Please design the lengthwise beam of a welding table's frame. Three lie side by side under twelve cast rails, which weigh 200 kg together; the middle beam takes up to half of that.

Taking one end of the beam as zero, the rails cover 0 to 1,185 mm. Two cross beams, 76.2 mm wide, support it with their centres at 142.5 and 1,042.5 mm. On top it receives a threaded flat bar, 38.1 mm wide, over the full length, with room for a weld on each side.

The worst load is 200 kg of work standing over one beam, halfway between the supports. A robot welds on this table to a few tenths of a millimetre, so the beam may sag no more than 0.2 mm under the work. Yearly need: 2,400.

Sag decides this beam, not strength. I take S235 square tube, 76.2 mm with a 4.76 mm wall, whose second moment of area is 1.08 million mm⁴. With 1,962 N in the middle of the 900 mm span it sags 1,962 × 900³ / (48 × 210,000 × 1.08 million) = 0.13 mm. The stress, with the rails' weight included, is only about 18 MPa. A 50 x 3 mm tube would also be strong enough, but would sag about 0.7 mm.

Closed tube also resists twisting when the work stands off centre. Its flat top is 57 mm wide and leaves over 9 mm beside the threaded bar for each weld.

The tube is sawn square to 1,185 mm, level with the outer rails, and has no holes. The cut edges are broken by 0.3 mm, because hands reach under the table.

The model, in FreeCAD:

```python
"""Bearer."""

import FreeCAD as App
import Part
from FreeCAD import Vector

EDGE_BREAK = 0.3  # on cut edges that a hand meets
RAILS = 12
RAIL_PITCH = 100
RAIL_GAP = 15
BEAM = 76.2
BEAM_WALL = 4.76

BEARER_LENGTH = RAILS * RAIL_PITCH - RAIL_GAP


def rounded_bar(width, length, r):
    bar = Part.makeBox(width, width, length, Vector(-width / 2, -width / 2, 0))
    return bar.makeFillet(r, [e for e in bar.Edges if e.BoundBox.ZLength > length / 2])


def box_tube(length):
    outside = rounded_bar(BEAM, length, 2 * BEAM_WALL)
    inside = rounded_bar(BEAM - 2 * BEAM_WALL, length, BEAM_WALL)
    tube = outside.cut(inside)
    return tube.makeChamfer(EDGE_BREAK, [e for e in tube.Edges if e.BoundBox.ZLength < length / 2])


result = box_tube(BEARER_LENGTH)
Part.show(result)
```
